The motor housing at the end of a drone's arm is open below, and this part closes it and cools the speed controller inside, which loses about 6 W in hover in air of up to 45 °C under the rotor's downwash. With the origin where the motor's axis meets the arm's, x outward and z up, the housing's 45.5 mm rim lies at z = -14 with a 1.5 mm foam ring to be squeezed to 1 mm; the 39.6 mm circuit board lies at z = -12.5 on a soft thermal pad, and four 2.2 mm screws pass at a 16.5 mm radius, 45° off x. An antenna foot needs a flat underside beyond x = 6 and a lead way at x = 16, and the arm's sleeve, 25.4 to 27.4 mm thick, runs inward to x = -72. Yearly need: 40,000.

Since the cover is also the heat sink, it has to be metal. Die casting in A380 gives plate, fins and bosses in one shot at 40,000 a year.

- The 2 mm plate seats at z = -15, which leaves the foam its 1 mm. Four bosses 2.5 mm high meet the board, so the screws clamp metal to board and cannot crush the foam or the pad.
- Fins 3 mm high, with a 5 mm one in the middle, end at x = 5 and leave the antenna's seat flat.
- A 19 mm wide keel runs under the sleeve to x = -66 and adds cooling surface, with four lower fins. Its rim is cut to follow the sleeve.
- About 38 cm² stays in the airflow. At 40 W/m²K, 6 W warms it by about 40 °C. In air of 45 °C that makes 85 °C, which burns a hand that grips the housing right after landing. The cover faces the ground, and a symbol on it would not be seen. So the housing's designer is asked to print a 10 mm hot-surface symbol on top of the arm's sleeve, between x = -64 and -54, and the manual's writer to say that the cover must cool before the arm is folded.
- The fins have 4° of draft, so they leave the die cleanly. The four screw holes and the lead way have none, and core pins would stick in them, so they are drilled after casting, to 2.6 and 3 mm.

CAD program (CadQuery, mm):

```python
"""Pod cover. The speed controller's heat sink, with the keel under the sleeve."""

import math
import cadquery as cq

CLEAR = {2: 2.4, 2.2: 2.6, 2.5: 2.9, 2.9: 3.3, 3: 3.4, 4: 4.5}
SIDES = (1, -1)
POD_D = 46
POD_LOW = -15
SLEEVE_L = 72
SLEEVE_D = (25.4, 27.4)
POD_BOSS_R = 16.5
ESC_Z = -12.5
FEED_HOLE = ((16, 0), 3)  # for the antenna's lead
COVER_T, KEEL_L, KEEL_W = 2, 66, 19


def sin(degrees):
    return math.sin(math.radians(degrees))


def cos(degrees):
    return math.cos(math.radians(degrees))


def tan(degrees):
    return math.tan(math.radians(degrees))


def circle_of(radius, count, start=0):
    return [(radius * cos(start + 360 * k / count), radius * sin(start + 360 * k / count)) for k in range(count)]


POD_SCREWS = circle_of(POD_BOSS_R, 4, 45)

low, w = POD_LOW - COVER_T, KEEL_W / 2


def keel_outline(inset):
    """The keel's outline, drawn in by inset all round."""
    slope = 2 / (KEEL_L - 18)
    x0, x1 = -KEEL_L + inset, -18 - inset
    y0, y1 = [w - 2 + slope * (x + KEEL_L) - inset * math.hypot(1, slope) for x in (x0, x1)]
    corners = [(x0, -y0), (x1, -y1), (x1, y1), (x0, y0), (x0, -y0)]
    return cq.Sketch().polygon(corners).vertices("<X").fillet(max(2 - inset, 0.15)).reset()


def layers(levels):
    """The keel's outline carried through levels (height, inset)."""
    outlines = [keel_outline(inset).moved(cq.Location((0, 0, z))) for z, inset in levels]
    return cq.Workplane("XY").placeSketch(*outlines).loft(ruled=True)


def facing_down(x, y, z):
    return cq.Workplane(cq.Plane(origin=(x, y, z), xDir=(1, 0, 0), normal=(0, 0, -1)))


def fin(x0, x1, y, width, radius, height):
    """A rounded fin under the cover that narrows downward."""
    outline = cq.Sketch().rect(x1 - x0, width).vertices().fillet(radius).reset()
    return facing_down((x0 + x1) / 2, y, low).placeSketch(outline).extrude(height, taper=4)


cover = facing_down(0, 0, POD_LOW).circle((POD_D - 0.5) / 2).extrude(COVER_T, taper=3)
cover = cover.union(layers([(POD_LOW, 0), (low, COVER_T * tan(3))]))

pod = cq.Workplane("XY", origin=(0, 0, POD_LOW)).circle((POD_D + 0.4) / 2).extrude(-11 - POD_LOW, taper=-2)
sleeve = (
    cq.Workplane("XY")
    .polyline([(-SLEEVE_L, 0), (-SLEEVE_L, SLEEVE_D[0] / 2 + 0.1), (-15, SLEEVE_D[1] / 2 + 0.1), (-15, 0)])
    .close()
    .revolve(360, (0, 0, 0), (1, 0, 0))
)
rim = (
    layers([(POD_LOW, 0), (-11.3, 0.1)])
    .cut(layers([(POD_LOW, 1.9), (-11.3, 1.7)]))
    .cut(pod)
    .cut(sleeve)
)
cover = cover.union(rim)

for y in (-5.1, -1.7, 1.7, 5.1):
    cover = cover.union(fin(-52, -21, y, 1.6, 0.5, 2))
cover = cover.union(fin(-19, 5, 0, 4, 1, 5))
for s in SIDES:
    for y, start, end in ((5, -18, 5), (8.2, -8, 5), (11.4, -8, 5), (14.6, -8, 5), (17.8, -8, 5)):
        cover = cover.union(fin(start, end, s * y, 1.6, 0.5, 3))

cover = cover.union(
    cq.Workplane("XY", origin=(0, 0, POD_LOW))
    .pushPoints(POD_SCREWS)
    .circle(5.2 / 2)
    .extrude(ESC_Z - POD_LOW, taper=3)
)
# drilled after casting, like the lead way
drills = cq.Workplane("XY", origin=(0, 0, low)).pushPoints(POD_SCREWS).circle(CLEAR[2.2] / 2).extrude(ESC_Z - low)
lead_way = cq.Workplane("XY", origin=(0, 0, low)).center(*FEED_HOLE[0]).circle(FEED_HOLE[1] / 2).extrude(COVER_T)
cover = cover.cut(drills).cut(lead_way)

result = cover
```
